Rear half of a tilting camera housing, 60,000 a year. Origin on the tilt axis, in the middle; x left, y rearward, z up; mm.

The front half, a barrel 18.6 across and 24.4 wide, meets it at y 0. Screws of 1.4 x 5 go forward into it at x 4, z ±5.9. Fixed trunnions, 7.9 thick, reach in to x ±9.2.

A motor lever turns the housing with up to 20 N mm and no rattle. Its blade points rearward, 1.4 thick, from x -6.2 to -3.4, and ends at y 6.6; its last 0.6 thins to 1.0 at the tip.

The housing must also stop itself at 30 degrees up and 90 down. For this the left trunnion's tip is cut out from x 9.2 to 10.9, over a sector from 30 degrees below rearward to 90 above. Both edges are set 0.82 outside the sector's lines. A fixed motor, 6 thick, fills the trunnion's middle and runs on along the axis to x -3.

Two jobs set this half apart from a plain cover: it takes the drive, and it stops the tilt.

For the drive, a rib on the back wall has a slot 1.36 wide, so the 1.4 blade sits 0.04 tight and can't rattle. The rib begins 4.4 behind the axis and takes in the last 2.2 of the blade, and grips the 1.6 of it that has the full thickness. The force there is about 20 / 5.2 = 3.8 N.

For the stop, a tooth 1.6 thick reaches into the trunnion's cut-out and meets its edges at both ends of the range. It is stepped, so that it passes 0.2 outside the trunnion and ends 0.2 short of the motor. At full torque it takes 20 / 3.6, or some 6 N.

The rest is half a barrel with walls of 1.1 and half-bores for the trunnions. Posts of 4.9 sink the screw heads to 2 behind the joint. ABS is strong enough for these forces, and the part moulds without a slide.

The model, in FreeCAD:

```python
"""Camera back."""

import math
import FreeCAD as App
import Part
from FreeCAD import Vector

WALL = 1.1
DRAFT = 1.0
BOSS_DRAFT = 0.6
SMALL_SCREW = 1.4
HEAD = {SMALL_SCREW: (2.7, 1.16)}
PLAY = 0.2
BARREL_D = 18.6
BARREL_L = 24.4
TRUNNION_D = 8
TRUNNION_X = (9.2, 10.9)
STOP_TOOTH = 1.6
GEAR_MOTOR_D = 6
LEVER_X = (-6.2, -3.4)
LEVER_L = 6.6
LEVER_T = 1.4
CAMERA_SCREW_AT = (4, 2, 5.9)


def tan(degrees):
    return math.tan(math.radians(degrees))


def drafted(w, l, y0, y1, x=0, lean=DRAFT, inset=0, past=0):
    """A block, w along x and l along z at y0, that narrows toward y1. It starts past y0 by past."""
    wires = []
    for rise in (-past, y1 - y0):
        by = inset * math.hypot(1, tan(lean)) + rise * tan(lean)
        a, b, y = w / 2 - by, l / 2 - by, y0 + rise
        corners = [Vector(x - a, y, -b), Vector(x + a, y, -b), Vector(x + a, y, b), Vector(x - a, y, b)]
        wires.append(Part.makePolygon(corners + corners[:1]))
    return Part.makeLoft(wires, True, True)


def peg(d, y0, y1, x=0, z=0, lean=BOSS_DRAFT):
    """A round boss or core of diameter d at y1 that widens toward y0."""
    base, way, h = Vector(x, y0, z), Vector(0, y1 - y0, 0), abs(y1 - y0)
    if lean:
        return Part.makeCone(d / 2 + h * tan(lean), d / 2, h, base, way)
    return Part.makeCylinder(d / 2, h, base, way)


def sunk(screw, y0, seat, y1, x=0, z=0):
    """A counterbore from y0 to the head's seat, and the clearance hole on to y1."""
    return peg(HEAD[screw][0] + 0.3, y0, seat, x, z).fuse(peg(screw + 0.2, y0, y1, x, z, 0))


def sideways(d):
    """A long cylinder on the x axis, with its seam on the open side at -y."""
    rod = Part.makeCylinder(d / 2, 2 * BARREL_L, Vector(-BARREL_L, 0, 0), Vector(1, 0, 0))
    return rod.rotated(Vector(0, 0, 0), Vector(1, 0, 0), 90)


def camera_body(inset=0):
    """The back half of the housing: a barrel."""
    past = 1 if inset else 0
    return sideways(BARREL_D - 2 * inset).common(drafted(BARREL_L, 30, 0, 12, inset=inset, past=past))


def camera_screws():
    x, _, z = CAMERA_SCREW_AT
    return [(x, z), (x, -z)]


def trunnion_bore():
    return sideways(TRUNNION_D + 0.1)


seat = CAMERA_SCREW_AT[1]
back = camera_body().cut(camera_body(WALL)).cut(trunnion_bore())
back = back.multiFuse([peg(4.9, 10, 0, *p).common(camera_body(0.3)) for p in camera_screws()]).removeSplitter()

# a slotted rib holds the tilt lever's blade 0.04 tight
middle, wall = sum(LEVER_X) / 2, BARREL_D / 2 - 0.7
back = back.fuse(drafted(2, 5.6, LEVER_L - 2.2, wall, middle, -0.6)).removeSplitter()
slot = LEVER_T - 0.04
back = back.cut(Part.makeBox(4, LEVER_L + PLAY, slot, Vector(middle - 2, 0, -slot / 2)))

# a tooth meets the ends of the left trunnion's cut-out, and stops the tilt
x0, x1, x2 = TRUNNION_X[0] + 0.1, TRUNNION_X[1] - PLAY, BARREL_L / 2 - WALL / 2
teeth = [
    drafted(x - x0, STOP_TOOTH, r + PLAY, wall, (x + x0) / 2, -0.5)
    for x, r in ((x1, GEAR_MOTOR_D / 2), (x2, TRUNNION_D / 2))
]
back = back.multiFuse(teeth).removeSplitter()

for p in camera_screws():
    back = back.cut(sunk(SMALL_SCREW, 10, seat, -1, *p))

result = back.removeSplitter()
Part.show(result)
```
